Needed: the moving half of a small hinge for an instrument's plastic lid, which swings through 100° many times a day. Each lid has two. Distances are from the pin's axis with the lid shut, x toward the lid's front.

- Pin: 4 mm, fixed in the other half. This half turns on it freely, without grease.
- The other half leaves a gap 16.8 mm wide for it along the pin.
- The lid offers two bosses, 6.2 mm across, at x = 10 mm and 4.5 mm to each side of the middle. Their faces point down, 4.15 mm above the axis, and take 2.9 mm tapping screws.
- With the lid clamped on its load, each hinge carries up to 44 N, which lifts the lid away from the pin.
- The part is wiped with 70% ethanol.

A strip curled round the pin is enough: it gives the bearing and the fixing face in one piece with no welding. I take 2 mm stainless steel 304, which needs no coating that would wear off in the knuckle.

The inside radius is 2.15 mm. That leaves 0.3 mm on the pin's diameter, so the knuckle turns freely even if the curl is not quite round. Radius and thickness together put the flat's outer face 4.15 mm from the axis, right on the bosses. The strip is 16 mm wide, 0.4 mm clear of the other half on each side.

The clamped lid bends the leaf between pin and screws. With 44 N on a lever of 10 mm, and 9.6 mm of width left beside two 3.2 mm holes, that is 69 MPa, about a third of what the steel bears. The flat ends 4 mm beyond the screws with rounded corners. Outline and holes are laser cut before curling.

The part in build123d (millimetres):

```python
"""Lid leaf. The origin lies on the pin's axis. Drawn upside down: the flat is below the pin here, and above it on the shut lid."""

from build123d import *

DOWN = (Align.CENTER, Align.CENTER, Align.MAX)
LEAF = 2
PIN_D = 4
LID_LEAF = (16, (10, 4.5), PIN_D / 2 + 0.15, 14)
CURL = 285


def curled_leaf(width, length, t, r):
    """A strip that runs along x from under its pin, which lies along y."""
    with BuildPart() as leaf:
        with BuildSketch(Plane.YZ), Locations((0, -r - t / 2)):
            Rectangle(width, t)
        revolve(axis=Axis.Y, revolution_arc=CURL)
        with Locations((length / 2, 0, -r)):
            Box(length, width, t, align=DOWN)
        fillet(leaf.edges().filter_by(Axis.Z).group_by(Axis.X)[-1], 1.5)
    return leaf.part


def hinge_leaf(width, screws, r, length, hole):
    with BuildPart() as leaf:
        add(curled_leaf(width, length, LEAF, r))
        with Locations(screws, (screws[0], -screws[1])):
            Hole(hole / 2)
    return leaf.part


result = hinge_leaf(*LID_LEAF, 3.2)
```
